Inside the lid of an oval lens case, five washers lie in wells and must be covered. All heights are from the joint between lid and body.

The lid's bore has a radius of 33.2 mm about two end centres 55 mm apart, and ends at a felt pad 18 mm up. The wells are 8 mm wide, centred 11.5 mm up: at the rear in the middle and 15 mm either side, at the front 7.5 mm either side. Nothing in them stands proud of the bore.

The lid swings about a line at joint height, 37.1 mm behind the middle. It must clear a neck, 32.5 mm in radius and 5 mm tall, and a lens unit whose top front edge can lie 30.5 mm in front of the middle, 16.5 mm up. It carries no load. 5,000 a year.

The swing leaves almost no room, so this is the thinnest felt, 0.5 mm. Its lower front edge, 6 mm up, moves at √(69.8² + 6²) = 70.1 mm from the hinge line. The lens unit's edge lies at √(67.6² + 16.5²) = 69.6 mm, which leaves 0.5 mm. Felt of 1 mm would touch.

Starting 6 mm up also keeps it 1 mm above the neck, while it still covers the wells with 1.5 mm to spare below them. It runs up to the pad.

The strip is cut on a steel-rule die, wrapped on an oval mandrel and has no holes. Its ends butt at the rear, 22 mm from the middle, 3 mm beyond the edge of the outermost well, so the joint is glued down on solid backing.

The part in CadQuery (millimetres):

```python
"""Lid lining. z = 0 is the underside of the closed case, 53 mm below the joint; the rear faces -y."""

import cadquery as cq

SPAN, RADIUS, HEIGHT = 55, 35, 75
SEAM = 0.25  # gap of a butt seam
LINING_SEAM = (-22, -1)
HIDE = 1.5
CARD, BOARD = 1, 2  # millboard
THIN_FELT = 0.5
NECK_PLAY = 0.7
CORE_R = RADIUS - HIDE
BORE_R = CORE_R - CARD
LID_BORE_R = BORE_R + NECK_PLAY
CEILING = HEIGHT - HIDE - BOARD
LID_LINING_Z = 59  # its edge swings past the lens unit with 0.5 to spare
LID_LINING = (LID_BORE_R, THIN_FELT, LID_LINING_Z, CEILING - THIN_FELT, LINING_SEAM)


def sleeve(r, thick, z0, z1, seam):
    """A strip wrapped round the oval, its ends butted."""
    bore_r = r - thick
    strip = (
        cq.Workplane("XY", origin=(0, 0, z0))
        .slot2D(SPAN + 2 * r, 2 * r)
        .slot2D(SPAN + 2 * bore_r, 2 * bore_r)
        .extrude(z1 - z0)
    )
    gap = (
        cq.Workplane("XY", origin=(seam[0], seam[1] * r, z0))
        .rect(SEAM, r)
        .extrude(z1 - z0)
    )
    return strip.cut(gap)


result = sleeve(*LID_LINING)
```
